On each flank of a delivery robot a glowing ring shows that it is on the move. It fills the gap between a round disc of 54 mm radius and a surrounding trim with a 68 mm radius opening; the backs of both lie 2.5 mm under the robot's skin. The trim has no other fixing, so the ring must also hold it to the disc. The outer surface follows the robot's barrel-shaped skin: about 247 mm radius round the vertical axis at the ring's centre, and 600 mm radius up and down. The barrel is widest, with a 250 mm radius, 57 mm above the ring's centre. Green LEDs shine from a flat board of 68 mm radius, its face 228 mm from that axis. It is used indoors, and brushed by passing bags. We fit one on each side, 2,000 a year.

The trim and the disc both need a surface to be bonded to, and neither joint may show. A hat section gives that: the crown fills the gap, flush with the skin, and a brim on each edge runs 5 mm behind its neighbour. The brims are 2 mm thick and start 2.6 mm under the skin, which leaves 0.1 mm for adhesive behind both neighbours.

The crown is set out from 54.2 to 67.8 mm radius, which keeps its foot at least 0.2 mm clear of both neighbours; with its draft, gaps of 0.25 to 0.37 mm show at the skin. It is hollow behind, with a 2.2 mm face and 2.2 mm flanks, so the walls are nearly even and the part cools without sinks. Light passes 2.2 mm over the middle 9 mm of the crown, but 4.6 mm through the flanks, so a 2.2 mm band along each edge will look darker.

Tinted acrylic is clear enough to glow and has its colour when the light is off. The double curve calls for injection moulding rather than cut sheet. The gate sits on the hidden brim. Without draft, the flanks and the brims' edges would scuff as the ring leaves the mould, so all of them have 1 degree and narrow outward. The skin lies up to 14 mm further out at the ring's top than lower down, and cones centred on the disc would open the gaps there to 0.5 mm. These cones are set 0.09 mm off centre, the outer ones up and the inner ones down, which keeps the gaps under 0.4 mm.

CAD program (FreeCAD, mm):

```python
"""Light ring. A hat section: its brims lie behind the surround and the disc.

It is drawn in place on the robot's left, toward -y: z is the robot's vertical axis and starts at the floor, 128 below the ring's centre.
"""

import math
import FreeCAD as App
import Part
from FreeCAD import Vector

TRIM_WALL = 2.5
BOND = 0.1
BASE_R, BELLY_Z, BASE_CROWN = 250, 185, 600
DISC_Z = 128
DISC_R = 54
RING_R = 68
RING_BRIM = 5
DRAFT = math.tan(math.radians(1))
DRAFT_Y = 235  # distance from the robot's axis at which the drafted flanks have their set radius
SKIN_LEAN = 5  # half of the 10 by which the skin lies further out above the disc than below it


def skin(depth, z):
    """The point (r, z) that lies depth under the base's skin at height z."""
    return Vector(BASE_R - BASE_CROWN + math.sqrt((BASE_CROWN - depth) ** 2 - (z - BELLY_Z) ** 2), 0, z)


def base_layer(outer, inner, start, arc, z0=20, z1=230):
    mid = (z0 + z1) / 2
    outline = Part.Wire([
        Part.Arc(skin(outer, z0), skin(outer, mid), skin(outer, z1)).toShape(),
        Part.LineSegment(skin(outer, z1), skin(inner, z1)).toShape(),
        Part.Arc(skin(inner, z1), skin(inner, mid), skin(inner, z0)).toShape(),
        Part.LineSegment(skin(inner, z0), skin(outer, z0)).toShape(),
    ])
    face = Part.Face(outline)
    face.rotate(Vector(0, 0, 0), Vector(0, 0, 1), start)
    return face.revolve(Vector(0, 0, 0), Vector(0, 0, 1), arc)


def side_rod(r, slope):
    """A cone along the axis of the left side disc, narrowing outward by the slope; it is set off centre to even out the visible gaps."""
    y0, y1 = 150, 330
    return Part.makeCone(
        r + slope * (DRAFT_Y - y0),
        r - slope * (y1 - DRAFT_Y),
        y1 - y0,
        Vector(0, -y0, DISC_Z + slope * SKIN_LEAN),
        Vector(0, -1, 0),
    )


def side_layer(outer, inner, r, bore=0):
    """A disc or ring between two depths of the base's skin, drafted so that it narrows outward."""
    layer = base_layer(outer, inner, start=-120, arc=60).common(side_rod(r, DRAFT))
    if bore:
        layer = layer.cut(side_rod(bore, -DRAFT))
    return layer


ring = side_layer(TRIM_WALL + BOND, 4.6, RING_R + RING_BRIM, DISC_R - RING_BRIM)
ring = ring.fuse(side_layer(0, 3.5, RING_R - 0.2, DISC_R + 0.2)).removeSplitter()
ring = ring.cut(side_layer(2.2, 6, RING_R - 2.4, DISC_R + 2.4))

result = ring
Part.show(result)
```
